Design the front upright between the bench and the electronics rack of a laboratory machine.

- Datum: its foot, z = 0, on top of a 45 x 90 base rail. One M8 screw comes up through that rail on the post's axis.
- Rails, all 45 x 45, each held by one M8 button-head screw in its end: bench rail on the left face and deck beam on the rear face, both at z = 868.5; roof rail on the rear face at 1245.5; top rail on the right face at 1670.5.
- The top rail's upper face is at z = 1693.
- M6 slot nuts hold a rack bar on the right face (136, 893, 1498), door catches on the left (588, 788) and a cover on the rear (1334.5, 1634.5); an M3 one holds a hook in front (721).
- Load: a quarter of 600 kg, 1.5 kN down.
- Dry room; hands reach the open top. 12 a year.

All four faces carry rails or fittings at many heights, so I take slotted 45 x 45 profile in 6063-T6. The slots hold every nut and screw head, and the only machining is sawing, drilling and tapping.

It is 1693 mm long and ends flush with the top rail. The core bore of 6.8 mm is already the tapping size for M8, so the foot is simply tapped, 25 mm deep, for the screw that comes up through the base rail.

Four 7.5 mm holes cross the post, one in line with each rail's screw. A key passes through to tighten the head inside the slot. Two of them cross at 868.5, where about 700 mm² of section remains: 1500 / 700 = 2 MPa. As a free column of the full length it would buckle at about 37 kN, so the load does not set the size.

The top stays open to the hand, and its edges get a 0.3 mm chamfer.

CAD program (CadQuery, mm):

```python
"""Left tower post."""

import cadquery as cq

EDGE_BREAK = 0.3  # of cut edges that a hand meets; folded sheets and long profiles are dressed at the bench, before their coat
HEIGHT = 1885
CELL, LIP, SLOT, SLOT_DEPTH, SLOT_FLOOR = 45, 4, 8.2, 14, 13.2
HALF = CELL / 2
DECK_Z, DECK_T = 1091, 8
SILL_Z = 192
ROOF_Z = 1460
RAIL_TOP = DECK_Z - DECK_T

length = HEIGHT - SILL_Z

# Heights of the rails that hang on the post, from its foot
bench_rail = deck_beam = RAIL_TOP - HALF - SILL_Z
roof_rail = ROOF_Z - HALF - SILL_Z
tower_rail = HEIGHT - HALF - SILL_Z

# The slotted profile
side = [(HALF, SLOT / 2), (HALF - LIP, SLOT / 2), (HALF - LIP, 10), (14, 10), (HALF - SLOT_DEPTH, SLOT_FLOOR / 2)]
slot = cq.Workplane("XY").polyline(side + [(x, -y) for x, y in reversed(side)]).close().extrude(length)

piece = cq.Workplane("XY").rect(CELL, CELL).extrude(length).edges("|Z").fillet(3)
for angle in (0, 90, 180, 270):
    piece = piece.cut(slot.rotate((0, 0, 0), (0, 0, 1), angle))
piece = piece.cut(cq.Workplane("XY").circle(3.4).extrude(length))
piece = piece.cut(cq.Workplane("XY").rarray(33, 33, 2, 2).rect(8, 8).extrude(length))

# Dressed top end
piece = piece.faces(">Z").edges().chamfer(EDGE_BREAK)

# Tapped hole in the foot
piece = piece.cut(cq.Workplane("XY").circle(8 / 2).extrude(25))

# Holes for the key
piece = piece.cut(
    cq.Workplane("XZ").pushPoints([(0, deck_beam), (0, roof_rail)]).circle(7.5 / 2).extrude(HALF, both=True)
)
piece = piece.cut(
    cq.Workplane("YZ").pushPoints([(0, bench_rail), (0, tower_rail)]).circle(7.5 / 2).extrude(HALF, both=True)
)

result = piece
```
